Two blocks hold the base plate of a crank drive 19 mm above the deck of a rail inspection cart, outdoors. With the middle of the block's footprint as datum, M5 screws pass from plate to deck at −31.5 and 34.5 mm along its length, and 4 mm dowels that locate both plates stand at ±15 mm, all on a line 10 mm toward the other block. If the crank jams at mid-stroke, each block is pressed down with 710 N or relieved by as much, and pushed sideways with 145 N; 20 blocks are needed a year.

The job is a stiff spacer that keeps its dowels upright. A block sawn from 38 × 19 mm flat bar gives the 19 mm height straight from stock, with no milling. At 95 mm long it reaches 13 mm or more past both screws.

The screw holes are 5.5 mm. The dowel holes are reamed to 3.98 mm, so that the block grips the dowels and they stand out into both plates. Each dowel then takes 145/2 = 73 N. In 6061 the pressing load is trivial, about 0.3 MPa.

That leaves metal to spare, so three 20 mm holes go through the other side. They remove 48 g of the solid block's 185 g and leave 3 mm of wall at the edge. Every hole goes right through, so one piece, turned over, serves both places.

The model, in build123d:

```python
"""Head foot."""

from typing import NamedTuple
from build123d import *

UP = (0, 0, 1)
DOWN = (0, 0, -1)
FRONT = (1, 0, 0)
FAR = (0, 1, 0)
ON_FACE = (Align.CENTER, Align.CENTER, Align.MIN)
CLEAR = {3: 3.4, 4: 4.5, 5: 5.5, 6: 6.6, 8: 9, 10: 10.5}
DOWEL_D = 4
FOOT_X, FOOT_W, FOOT_H, FOOT_Y0, FOOT_L = (11, 101), 38, 19, -20, 95
HEAD_SCREW_X, HEAD_SCREW_Y, HEAD_DOWEL_Y = (21, 91), (-4, 62), (12.5, 42.5)
FOOT_HOLLOW = (20, -6, 30)  # across, off the middle, pitch


def at(x, y, z, way=UP, x_way=None):
    """A place whose Z points along way."""
    return Plane((x, y, z), x_dir=x_way or (FAR if abs(Vector(way).X) > 0.7 else FRONT), z_dir=way).location


class Bore(NamedTuple):
    at: tuple
    into: tuple
    d: float
    depth: float
    kind: str = "drill"  # drill, tap or ream
    blind: bool = False
    sink: float = 0
    pitch: float = 0

    @property
    def core(self):
        return round(self.d - self.pitch, 1)

    @property
    def drilled(self):
        """Full-diameter depth of the drill."""
        return self.depth + (2.5 * self.pitch if self.blind else 0)


def clear(size, spot, into, depth, sunk=False):
    return Bore(spot, into, CLEAR[size], depth, sink=2.24 * size + 0.2 if sunk else 0)


def reamed(d, spot, into, depth):
    return Bore(spot, into, d, depth, "ream")


def half_section(points):
    """A closed outline of (radius, z), to revolve about Z."""
    with BuildSketch(Plane.XZ) as section:
        with BuildLine():
            Polyline(*points, close=True)
        make_face()
    return section.sketch


def drill(holes):
    """Cuts holes into the part that is being built; blind ones end in the drill's point."""
    for h in holes:
        r, core = h.d / 2, h.core / 2
        mouth = [(h.sink / 2, 1), (h.sink / 2, 0), (r, r - h.sink / 2)] if h.sink else [(r, 0.2)]
        if h.blind:
            end = [(r, -h.depth), *([(core, -h.depth), (core, -h.drilled)] if h.pitch else []), (0, -h.drilled - 0.6 * core)]
        else:
            end = [(r, -h.depth - 0.2), (0, -h.depth - 0.2)]
        section = half_section([(0, mouth[0][1]), *mouth, *end])
        revolve(at(*h.at, -Vector(h.into)) * section, Axis(h.at, h.into), mode=Mode.SUBTRACT)


FOOT_MID, FOOT_OFF = FOOT_Y0 + FOOT_L / 2, HEAD_SCREW_X[0] - FOOT_X[0]
FOOT_HOLES = [*[clear(5, (FOOT_OFF, y - FOOT_MID, FOOT_H), DOWN, FOOT_H) for y in HEAD_SCREW_Y], *[reamed(DOWEL_D - 0.02, (FOOT_OFF, y - FOOT_MID, FOOT_H), DOWN, FOOT_H) for y in HEAD_DOWEL_Y],
              *[Bore((FOOT_HOLLOW[1], k * FOOT_HOLLOW[2], FOOT_H), DOWN, FOOT_HOLLOW[0], FOOT_H) for k in (-1, 0, 1)]]

with BuildPart() as foot:
    Box(FOOT_W, FOOT_L, FOOT_H, align=ON_FACE)
    drill(FOOT_HOLES)

result = foot.part
```
